A plate reader's optical filters turn on a wheel inside a metal bay. This part closes the bay's open side, keeps light out and carries parts on both faces. Positions are depth from the bay's mouth and height from its middle.

- Bay side: 104 mm deep, 82 mm high. The rim is 7 mm wide above and below and 10 mm at the rear; the mouth end has none.
- Light crosses at (24, 0) through a 15 mm mask inside. A shutter slides on the inner face and can cover 22 x 22 mm there.
- A lens block stands outside, 3 mm from the bay's rim face, and covers depths 0 to 48.
- The shutter's guide, inside, has M3 threads at (84, ±10).
- A Hall sensor outside, with an M3 thread at (55, 21), detects a magnet on the wheel, 6 mm inside the lid.
- Two per instrument, 800 a year.

The lid sits between a magnet and its sensor, and that settles the material. Aluminium lets the steady field through; a steel lid would divert it. The plate is 3 mm thick, which fills the space between the bay and the lens block.

The outline, 104 x 82 mm, matches the bay and laps its whole rim. Three screws hold it. The lens block covers the first 48 mm, so the upper and lower screws go just behind it, at depth 56, and the third sits in the middle of the rear rim. All three stay reachable with the lens block in place.

The light hole is 16 mm, 0.5 mm clear of the mask all round, so the mask alone limits the beam. The closed shutter laps the hole by 3 mm on every side. Three more 3.4 mm holes take the screws of the guide and the sensor.

A flat plate with plain holes is laser-cut without tooling, which suits 800 a year. Black anodising cuts reflections.

The part in FreeCAD (millimetres):

```python
"""Bay lid."""

import FreeCAD as App
import Part
from FreeCAD import Vector

X = Vector(1, 0, 0)
SIDES = (-1, 1)
CLEAR = {2.5: 2.9, 3: 3.4, 4: 4.5, 5: 5.5}  # clearance holes
FILTER_R = 16
HALL = (55, 21)
BAY_HALF = 41
BAY_DEPTH = 104
BAY_OPEN = 32
AXLE_Y = 40
BAY_LID_SCREWS = ((56, -38), (56, 38), (99, 0))
GUIDE_SCREWS = [(84, s * 10) for s in SIDES]

BEAM_Y = AXLE_Y - FILTER_R


def holes(shape, points, d, depth, way):
    return shape.cut([Part.makeCylinder(d / 2, depth, Vector(*p), way) for p in points])


lid = Part.makeBox(3, BAY_DEPTH, 2 * BAY_HALF, Vector(BAY_OPEN, 0, -BAY_HALF))
lid = lid.makeFillet(2, [e for e in lid.Edges if e.BoundBox.XLength > 1])
lid = holes(lid, [(BAY_OPEN, BEAM_Y, 0)], 16, 3, X)
lid = holes(lid, [(BAY_OPEN, y, z) for y, z in (*BAY_LID_SCREWS, *GUIDE_SCREWS, HALL)], CLEAR[3], 3, X)

result = lid
Part.show(result)
```
